It closes an incubator's jacket and carries the electrics behind; foam covers its front. Places are x/z from the cabinet's middle and the bench, seen from behind.

- It lies on 25 mm seats inside x ±310, above a wall ending at z 102 and below a roof at 900.
- M5 bolts pass: ±297/796, ±297/860. M4 screws pass: ±200/111.
- M4 screws hold in it: ±267/420, −267/138, −267/723, 267/118, 267/690, −238/438, −238/660, 238/133, 238/352, −10/170, 70/170, 102/297, 102/335, ±58/535, 130/170, 200/200.
- Standoffs, 4.2 mm shank: −237/295, −237/409, −95/295, −95/409, −166/305, −209.25/151.5, −209.25/188.5, −130.75/151.5, −130.75/188.5.
- Warm parts pass untouched: 8 mm studs ±30/718, ±30/778; 6 mm shaft 0/748; 5 mm tubes 110/348, ±25/488, −22/270; 32 mm tube 195/774.
- A socket reaches M10 nuts: ±76/275, ±80/640, 28/228.
- 12 mm grommets: −60/420, −170/540.
- Heaviest load: the rear cover, about 5 kg; 3,000 yearly.

Foam covers the front of this panel, so nobody can hold a nut there. The eighteen M4 places are therefore tapped collars, drawn 1.1 mm into the far side. With the 1.5 mm sheet that makes 2.6 mm of thread, 3.7 turns at 0.7 mm pitch; the plain sheet would give two.

It is a flat galvanised steel sheet, 612 × 793.5 mm, punched on the turret, which also forms the collars. It needs no folds, since seats and screws hold its edges. It stays 4 mm inside the case at the sides and top.

The other holes follow from what passes. The chamber is warm and the panel cold, so they must not touch: 12 mm holes leave 2 mm round the studs, 9 mm holes leave 2 mm round the gas tubes, and a 34 mm hole leaves 1 mm round the port. The M10 nuts are 18.5 mm over their corners, so a 26 mm hole lets a socket with a wall of up to 3.7 mm through.

The part in CadQuery (millimetres):

```python
"""Back panel."""

import cadquery as cq

T2 = 1.5
COLLAR = 1.1  # height of a tapped collar
W = 620
H = 900
X = W / 2
BACK_X = X - 4
SEAM_Z = 102
DECK_Z = 124
BRACKET_X, BRACKET_Z, BRACKET_PITCH = 297, 828, 64
COVER_SCREW_X = 267
LINK_Z = (440, 658)
SUPPLY_Z = (135, 350)
PORT_X = 195
PORT_Z = 774
PORT_BORE = 30
FAN_Z = 748
MOTOR_PITCH = 60
LAMP_X = 76
LAMP_Z = 275
STEM_ACCESS = 26
LEVEL_Z = 228
LEVEL_LEAD_X = 28
GAS_Z = 316
VALVE_X = 110
SENSOR_Z = 520
HOSE_SPAN = 32
BREATHER = (-22, 270)
SENSOR_RISE = 15
BOARD_X = -166
BOARD_Z = 335
BOARD_HOLES = [(u, v) for u in (-71, 71) for v in (-40, 74)] + [(0, -30)]
PSU, BALLAST, EARTH, BOND = (-170, 170), (30, 170), (200, 200), (130, 170)  # the cord's earth has a screw of its own
PSU_L = 62.5
PSU_W = 51
JACKET_LEAD = (-60, 420)
SWITCH_LEAD = (-170, 540)
SIDES = (-1, 1)


def grid(x, z, dx, dz):
    """The four corners of a rectangle about a point."""
    return [(x + s * dx / 2, z + t * dz / 2) for s in SIDES for t in SIDES]


# places on the panel, as (x, z)
BRACKET_SCREWS = [(s * BRACKET_X, BRACKET_Z + t * BRACKET_PITCH / 2) for s in SIDES for t in SIDES]
DECK_SCREWS = [(s * 200, DECK_Z - 13) for s in SIDES]
COVER_HOOKS = [(-COVER_SCREW_X, 723), (COVER_SCREW_X, 690)]
COVER_SCREWS = [(-COVER_SCREW_X, 138), (COVER_SCREW_X, 118)]
COVER_SPARES = [(s * COVER_SCREW_X, 420) for s in SIDES]
LINK_SCREWS = [(-238, z) for z in (LINK_Z[0] - 2, LINK_Z[1] + 2)]
SUPPLY_SCREWS = [(238, z) for z in (SUPPLY_Z[0] - 2, SUPPLY_Z[1] + 2)]
STEMS = [(-LAMP_X, LAMP_Z), (LAMP_X, LAMP_Z), (-80, 640), (80, 640), (LEVEL_LEAD_X, LEVEL_Z)]  # lamp holders, probes, the water sensor's lead
GAS_TUBES = [(VALVE_X, GAS_Z + HOSE_SPAN), (-25, SENSOR_Z - HOSE_SPAN), (25, SENSOR_Z - HOSE_SPAN), BREATHER]
PORT, SHAFT = (PORT_X, PORT_Z), (0, FAN_Z)
UNIT_SCREWS = [(BALLAST[0] + s * 40, BALLAST[1]) for s in SIDES] + [(VALVE_X - 8, GAS_Z + s * 19) for s in SIDES]
SENSOR_SCREWS = [(s * 58, SENSOR_Z + SENSOR_RISE) for s in SIDES]
MOTOR_SCREWS = grid(0, FAN_Z, MOTOR_PITCH, MOTOR_PITCH)
STANDOFFS = [(BOARD_X + u, BOARD_Z + v) for u, v in BOARD_HOLES] + grid(*PSU, PSU_L + 16, PSU_W - 14)
TAPPED = (
    COVER_HOOKS + COVER_SCREWS + COVER_SPARES + LINK_SCREWS + SUPPLY_SCREWS
    + UNIT_SCREWS + SENSOR_SCREWS + [EARTH, BOND]
)

panel = (
    cq.Workplane("XY", origin=(0, 0, SEAM_Z + 0.5))
    .box(2 * BACK_X, T2, H - 4 - (SEAM_Z + 0.5), centered=(True, False, False))
)

# Tapped collars, drawn into the far side of the sheet
panel = panel.union(
    cq.Workplane("XZ", origin=(0, T2, 0)).pushPoints(TAPPED).circle((4 + T2) / 2).extrude(-COLLAR)
)

panel = (
    panel.copyWorkplane(cq.Workplane("XZ"))
    .pushPoints(TAPPED).hole(4)
    .pushPoints(BRACKET_SCREWS).hole(5.5)
    .pushPoints(DECK_SCREWS).hole(4.5)
    .pushPoints(STANDOFFS).hole(4.2)
    .pushPoints(MOTOR_SCREWS + [SHAFT, JACKET_LEAD, SWITCH_LEAD]).hole(12)
    .pushPoints(STEMS).hole(STEM_ACCESS)
    .pushPoints(GAS_TUBES).hole(9)
    .pushPoints([PORT]).hole(PORT_BORE + 4)
)

result = panel
```
